A black band must mark the front of a white indoor robot and carry two ultrasonic sensors, M18 with a 22 mm flange and a nut that draws up on any wall to 10 mm. It closes a slot 396 mm wide and 25 mm high in a formed plastic shell, seen from outside through the slot, where the shell leans back 1° and its outer face is bowed to about 797 mm radius, with corners of about 72 mm that begin some 170 mm to each side. The sensors point 9° to each side round the bow, the shell's wall varies in thickness, and 300 are needed a year.

The shell's inner face is not exact, so the strip lies behind the slot and is bedded in gap-filling adhesive instead of fitting into it. Black acrylic, 3 mm thick, is coloured right through and needs no paint. It also springs a little to meet the wall. It is laser cut flat and bent hot over a simple form, which suits 300 a year.

It is 37 mm high, so it laps the slot by 6 mm above and below. The slot runs into the corners, so the strip follows them until it has turned 48° from straight ahead, and laps its ends by about 6 mm too.

Two 18.5 mm holes stand 9° to each side of the middle. Each sensor's flange covers its hole from outside, and the nut clamps it from behind. The curve alone turns the sensors outward, without wedges.

The model, in build123d:

```python
"""Front strip."""

import math
from build123d import *

WALL = 3  # formed covers; the body's wall runs from 2 at the top to 4.5 at the rim, so nothing is sized to its inner face
DRAFT = 1  # the body's walls lean, to leave the hollow forming tool
BODY_W, BODY_L, BODY_BOW, BODY_R = 456, 538, 800, 75  # plan at the lower edge; the ends are bowed
BODY_Z0 = 32
STRIP_H = 25
STRIP_Z = 182
PANE_T, PANE_LAP, PANE_BOND = 3, 6, 0.3  # the pane behind the strip's opening springs to the wall, and is bedded in gap-filling adhesive
SONAR_HOLE = 18.5
SONAR_ANGLE = 9
LEAN = math.tan(math.radians(DRAFT))


def on_band(bow, angle):
    """A place on the outer face of a band whose middle is the origin, so many degrees round its bow; z points out."""
    return Pos(0, bow, 0) * Rot(0, 0, angle) * Pos(0, -bow, 0) * Rot(90, 0, 0)


def pane_inset(z, bond=PANE_BOND):
    return WALL + bond + (z - BODY_Z0) * LEAN


STRIP_BOW = BODY_BOW - pane_inset(STRIP_Z)
STRIP_SONARS = [on_band(STRIP_BOW, side * SONAR_ANGLE) for side in (-1, 1)]


def plan(width, length, bow, radius, inset=0):
    """A rounded rectangle whose two ends are bowed."""
    with BuildSketch() as outline:
        Rectangle(width - 2 * inset, 2 * length)
        for side in (-1, 1):
            with Locations((0, side * (bow - length / 2))):
                Circle(bow - inset, mode=Mode.INTERSECT)
        fillet(outline.vertices(), radius - inset)
    return outline.sketch


def body_plan(inset=0):
    return plan(BODY_W, BODY_L, BODY_BOW, BODY_R, inset)


STRIP_END = 48  # degrees round the corner at which the strip's pane ends
CORNER_X = BODY_W / 2 - BODY_R
CORNER_Y = BODY_BOW - math.sqrt((BODY_BOW - BODY_R) ** 2 - CORNER_X**2)  # the corner's centre, behind the front
STRIP_BAND = pane_inset(STRIP_Z), PANE_T, STRIP_H + 2 * PANE_LAP, STRIP_END


def band(inset, thickness, height, end):
    """It follows the inside of the front wall; its origin lies in the middle of its outer face."""
    with BuildPart() as strip:
        with BuildSketch():
            with Locations((0, BODY_L / 2 - inset)):
                add(body_plan(inset))
                add(body_plan(inset + thickness), mode=Mode.SUBTRACT)
        extrude(amount=height / 2, both=True)
        for side in (-1, 1):
            way = (-side * math.cos(math.radians(end)), -math.sin(math.radians(end)), 0)
            split(bisect_by=Plane((side * CORNER_X, CORNER_Y - inset, 0), z_dir=way))
    return strip.part


with BuildPart() as strip:
    add(band(*STRIP_BAND))
    with Locations(*STRIP_SONARS):
        Hole(SONAR_HOLE / 2, 3 * PANE_T)

result = strip.part
```
